The first reduction in a fast model servo, 5.3 to 1, takes place between a brass motor pinion and this wheel, of which 5,000 are needed a year. The pinion has 10 teeth of module 0.3 with a profile shift of +0.4, runs at 25,500 rpm and often reverses, and its axis is 9.45 mm away. The wheel turns as one with a steel pinion of 12 teeth, module 0.3 and shift +0.4, whose teeth are turned down to 3.9 mm across over 1.1 mm of length; it carries 0.12 N m when the motor stalls at 23 mN m, and runs in grease, inside a round well of 8.4 mm radius, with 1.5 mm of height between the seat below and the next wheel above.

Every reversal has to turn this wheel round from about 4,800 rpm, so low inertia counts more than strength. The tooth load is only 0.12 N m / 7.95 mm = 15 N. Aluminium 7075-T6 carries that at about a third of steel's weight.

It is turned, broached and hobbed, with 53 teeth. A shift of -0.4 cancels the pinion's, so the 9.45 mm centres hold. The tips come to 16.26 mm, 0.27 mm clear of the well.

The wheel is 1 mm thick, which leaves room above and below. Its teeth are thinned by 0.065 mm, so a fast mesh does not bind; after the later reductions that play hardly shows at the output.

The hole is serrated to the steel pinion's teeth and 0.02 mm tight on their 3.9 mm tips. The teeth carry the torque, and the press only holds the pieces together. The hole's 3.3 mm inner diameter clears the pinion's roots.

The model, in CadQuery:

```python
"""First wheel."""

import math
import cadquery as cq


class Teeth:
    def __init__(self, module, count, shift, backlash=0.025, pressure=20):
        self.module = module
        self.count = count
        self.shift = shift
        self.backlash = backlash
        self.pressure = pressure

    @property
    def tip_d(self):
        return self.module * (self.count + 2 + 2 * self.shift)

    @property
    def root_d(self):
        return self.module * (self.count - 2.5 + 2 * self.shift)


SHIFT = 0.4  # pinions out, wheels in
FREE = 0.065
WHEEL_1 = Teeth(0.3, 53, -SHIFT, FREE)
PINION_1 = Teeth(0.3, 12, SHIFT)
STUB_D = 3.9
STUB_BORE = 3.3
STUB_PRESS = 0.02
WHEEL_1_T = 1
EDGE = 0.1  # broken edges of small turned pieces


def polar(radius, degrees):
    return radius * math.cos(math.radians(degrees)), radius * math.sin(math.radians(degrees))


def tooth_gaps(teeth, height):
    """The gaps between involute teeth, with a tooth on +x."""
    pressure = math.radians(teeth.pressure)
    pitch_r = teeth.module * teeth.count / 2
    base_r, root_r, out_r = pitch_r * math.cos(pressure), teeth.root_d / 2, teeth.tip_d / 2 + 0.1 * teeth.module
    thickness = teeth.module * (math.pi / 2 + 2 * teeth.shift * math.tan(pressure)) - teeth.backlash

    def flank(radius, side):
        roll = math.acos(min(base_r / radius, 1))
        half_tooth = thickness / (2 * pitch_r) + math.tan(pressure) - pressure - math.tan(roll) + roll
        return polar(radius, side * (180 / teeth.count - math.degrees(half_tooth)))

    mid_r = (base_r + out_r) / 2
    gap = (
        cq.Workplane("XY")
        .moveTo(*flank(root_r, -1))
        .lineTo(*flank(base_r, -1))
        .threePointArc(flank(mid_r, -1), flank(out_r, -1))
        .lineTo(out_r + teeth.module, 0)
        .lineTo(*flank(out_r, 1))
        .threePointArc(flank(mid_r, 1), flank(base_r, 1))
        .lineTo(*flank(root_r, 1))
        .close()
        .extrude(height)
        .val()
    )
    return (
        cq.Workplane("XY")
        .polarArray(0, 180 / teeth.count, 360, teeth.count)
        .eachpoint(lambda loc: gap.moved(loc))
    )


def serration(teeth, major_d, minor_d, height):
    """The hole that takes those teeth."""
    return (
        cq.Workplane("XY")
        .circle(major_d / 2)
        .extrude(height)
        .cut(tooth_gaps(teeth, height))
        .union(cq.Workplane("XY").circle(minor_d / 2).extrude(height))
    )


teeth = WHEEL_1
thickness = WHEEL_1_T
hole = serration(PINION_1, STUB_D - STUB_PRESS, STUB_BORE, thickness)

result = (
    cq.Workplane("XY")
    .circle(teeth.tip_d / 2)
    .extrude(thickness)
    .edges("%CIRCLE")
    .chamfer(EDGE)
    .cut(tooth_gaps(teeth, thickness))
    .cut(hole)
)
```
